A window-cleaning robot wipes with a three-layer pad. This layer is its back, which holds the pad on the robot and comes off by hand for washing.

Positions are from the pad's centre:
1. Four strips of hook tape, 124 x 18 mm, lie centred at x = ±104.5 and y = ±100. They stand 0.5 mm proud of a flat plate.
2. The robot's floor, 165 x 110 mm, must stay uncovered, and can sink up to 1.5 mm into the pad's opening.
3. Sensor collars 16.4 mm across stand at (±108, ±108). The finished pad stays at least 3 mm away from them.
4. The robot's bumpers stand out to 125 mm from the centre on each side. The finished pad wipes as close to this as it can, but stays 1 mm inside. A sewn seam round every edge adds 1.2 mm beyond this layer.
5. A 2 mm foam layer is glued to its other face.
6. It is used wet and machine washed. 50,000 a year go out with new robots.

Loop cloth grips the hook tape over the whole length of each strip and lets go when peeled. At 1.5 mm it is thick enough for the 0.5 mm of tape to sink in, so the pad still lies flat.

Every edge is set back 1.2 mm for the seam. The outline is therefore 245.6 mm square, to finish at 248. The window is 172.4 x 118.4 mm, and the seamed edge then clears the floor by 2.5 mm on two sides and 3 mm on the others. The corners set this size: the seamed edge turns with a radius of 7 mm, the floor's corners with only 0.7 mm. With a window 2 mm smaller each way, the seam would clear the sides but overlap the floor's corners by about 0.14 mm, where it can catch as the floor sinks in; now it clears them by over 1 mm. The designers of the pad's other two layers are asked for the same window, 172.4 x 118.4 mm with a corner radius of 8.2 mm.

Each corner is notched round its collar with a radius of 13.2 mm, almost concentric with it, which keeps the seamed edge more than 3 mm away. The notch opens slightly outward, and the outer corners are rounded so that the seam can follow them.

Outline and window are cut in one stroke of a steel-rule die, which keeps the two in line.

The model, in CadQuery:

```python
"""Pad backing."""

import cadquery as cq

PAD, PAD_NOTCH, PAD_SHOULDER, PAD_CORNER_R, PAD_NOTCH_R = 248, 97.5, 94.5, 8, 12
PAD_WINDOW_W, PAD_WINDOW_L, PAD_WINDOW_R = 170, 116, 7  # inside the seam, which must clear the floor's corners
BACKING_T = 1.5
STITCH_EDGE = 1.2


def oblong(w, l, r, height):
    return cq.Workplane("XY").rect(w, l).extrude(height).edges("|Z").fillet(r)


def rounded(corners, height):
    """A polygonal plate through corners (x, y, radius)."""
    plate = cq.Workplane("XY").polyline([c[:2] for c in corners]).close().extrude(height)
    for x, y, r in corners:
        plate = plate.edges("|Z").edges(cq.selectors.NearestToPointSelector((x, y, height / 2))).fillet(r)
    return plate


def pad_corners(inset):
    """The pad's outer edge, so far inside its stitching."""
    half, lean = PAD / 2 - inset, (PAD_NOTCH - PAD_SHOULDER) / (PAD / 2 - PAD_NOTCH)
    notch = PAD_NOTCH - inset * (1 + lean**2) ** 0.5 / (1 + lean)
    shoulder = notch - lean * (half - notch)
    corner = [(half, shoulder, PAD_CORNER_R - inset), (notch, notch, PAD_NOTCH_R + inset), (shoulder, half, PAD_CORNER_R - inset)]
    return [(x * c - y * s, x * s + y * c, r) for c, s in ((1, 0), (0, 1), (-1, 0), (0, -1)) for x, y, r in corner]


def pad_window(inset):
    return PAD_WINDOW_W + 2 * inset, PAD_WINDOW_L + 2 * inset, PAD_WINDOW_R + inset


thickness = BACKING_T

layer = rounded(pad_corners(STITCH_EDGE), thickness).cut(oblong(*pad_window(STITCH_EDGE), thickness))

result = layer
```
